Three insulating supports per distribution board, 3,600 a year, hold three live copper bars of 20 x 5 mm over an earthed steel pan; they stand 102 mm apart along the bars, at 400 V between phases with at least 6.3 mm over surfaces. From the pan's face and the middle bar's centre line, the bars lie at 0 and ±35 mm with their undersides 31.5 mm up, M5 threads in the pan are at ±62 mm, breakers stand 77.5 mm to either side, and at two of the supports a clamp comes down with four ribs, 4 mm wide and 5 mm deep, at ±17.5 and ±52.5 mm. A 10 kA fault pushes a bar sideways with 170 N at each support, the bars run warm, and at one support M5 screw tips stick 0.3 mm out under the bars, 9 mm before and behind its middle.

The support must insulate, stay rigid when warm and hold the bars in a fault. BMC, a glass-filled polyester, does that, and 3,600 a year justify a mould. Grooves open upward and pockets downward, so the tool needs no slides.

The block is 140 x 14 mm and 37.1 mm high, with 1 degree of draft outside. Three grooves, 20.6 mm wide and 5.6 deep, hold the bars. Four slots of 4.6 mm take the clamp's ribs and add 11 mm to the surface path over the top. The shortest path, along the block's side, is still about 14 mm.

The wall between groove and slot is 4.9 mm thick at its root. In a fault it sees 170 N x 2.5 mm over 52 mm³, or 8 MPa.

Four pockets from below leave walls of about 4 mm, so that the block cures evenly. The groove floors are bevelled at both faces to clear the screw tips. One shape then serves all three places.

The model, in CadQuery:

```python
"""Bar support. Cored block with a groove for each bar, and slots between them that lengthen the creepage. Origin: on the pan."""

import math
import cadquery as cq

SHEET = 1.5
PLATE = 2
SPACER_H = 12
PAN_Z = SHEET + SPACER_H + PLATE  # the pan's upper face, above the back of the box
RISER_H = 27
RISER_Z = PAN_Z + RISER_H
RAIL_H = 7.5
RAIL_Z = RISER_Z + RAIL_H  # front face of the rail that carries the breakers
CONTACT_Z = 20
PHASE_PITCH = 35
PHASES, PHASE_YS = 3, (PHASE_PITCH, 0, -PHASE_PITCH)
BAR_W = 20
BAR_T = 5
BAR_EDGE = 0.5
STRAP_W = 9
STRAP_T = 1.5
STRAP_RISE = 16.5
BAR_Z = RAIL_Z + CONTACT_Z - STRAP_T - STRAP_RISE  # upper face of the bars
SUPPORT_L = 140
SUPPORT_T = 14
SUPPORT_SCREW_PITCH = 124
SUPPORT_WALL, SUPPORT_R, POCKETS, POCKET_PITCH = 4, 3, 4, 28
GROOVE_PLAY = 0.6
GROOVE_DEPTH = 5.6
GROOVE_RELIEF = 2
RIB_W = 4
SUPPORT_H = BAR_Z - BAR_T + GROOVE_DEPTH - PAN_Z
DRAFT, PIN_DRAFT = 1, 0.5  # on moulded walls; on core pins
CORED_HOLE = 5.8  # for M5
SIDES = (-1, 1)


def both_sides(half):
    """The corners of a symmetric section, from those of its right half."""
    return [(-u, v) for u, v in half[::-1]] + half


def cored(d, length):
    """Radii at the root and the tip of a core pin, and its length; d is the diameter at the tip."""
    return d / 2 + length * math.tan(math.radians(PIN_DRAFT)), d / 2, length


floor, lean = SUPPORT_H - GROOVE_DEPTH, GROOVE_DEPTH * math.tan(math.radians(2 * DRAFT))
seat = SUPPORT_T / 2 - GROOVE_RELIEF

outline = cq.Sketch().rect(SUPPORT_T, SUPPORT_L).vertices().fillet(SUPPORT_R).reset()
support = cq.Workplane("XY").placeSketch(outline).extrude(SUPPORT_H, taper=DRAFT)

for width, count in ((BAR_W + GROOVE_PLAY, PHASES), (RIB_W + GROOVE_PLAY, PHASES + 1)):
    section = both_sides([(width / 2, floor), (width / 2 + lean, SUPPORT_H)])
    grooves = (
        cq.Sketch()
        .rarray(PHASE_PITCH, 1, count, 1)
        .polygon(section + section[:1])
        .reset()
        .vertices("<Y")
        .fillet(BAR_EDGE)
        .reset()
    )
    support = support.cut(cq.Workplane("YZ").placeSketch(grooves).extrude(SUPPORT_T, both=True))

# room for the tips of the straps' screws
for y in PHASE_YS:
    for s in SIDES:
        support = support.cut(
            cq.Workplane("XZ", origin=(0, y, 0))
            .polyline([(s * seat, floor), (s * SUPPORT_T / 2, floor), (s * SUPPORT_T / 2, floor - GROOVE_RELIEF)])
            .close()
            .extrude(STRAP_W / 2, both=True)
        )

pocket_outlines = (
    cq.Sketch()
    .rarray(1, POCKET_PITCH, 1, POCKETS)
    .rect(SUPPORT_T - 2 * SUPPORT_WALL, POCKET_PITCH - SUPPORT_WALL)
    .reset()
    .vertices()
    .fillet(2)
    .reset()
)
pockets = (
    cq.Workplane("XY")
    .placeSketch(pocket_outlines)
    .extrude(floor - SUPPORT_WALL, taper=DRAFT)
    .faces(">Z")
    .edges()
    .fillet(1)
)
support = support.cut(pockets)

pin = cq.Solid.makeCone(*cored(CORED_HOLE, SUPPORT_H))
pins = cq.Workplane("XY").rarray(1, SUPPORT_SCREW_PITCH, 1, 2).eachpoint(lambda loc: pin.moved(loc))
support = support.cut(pins)

result = support
```
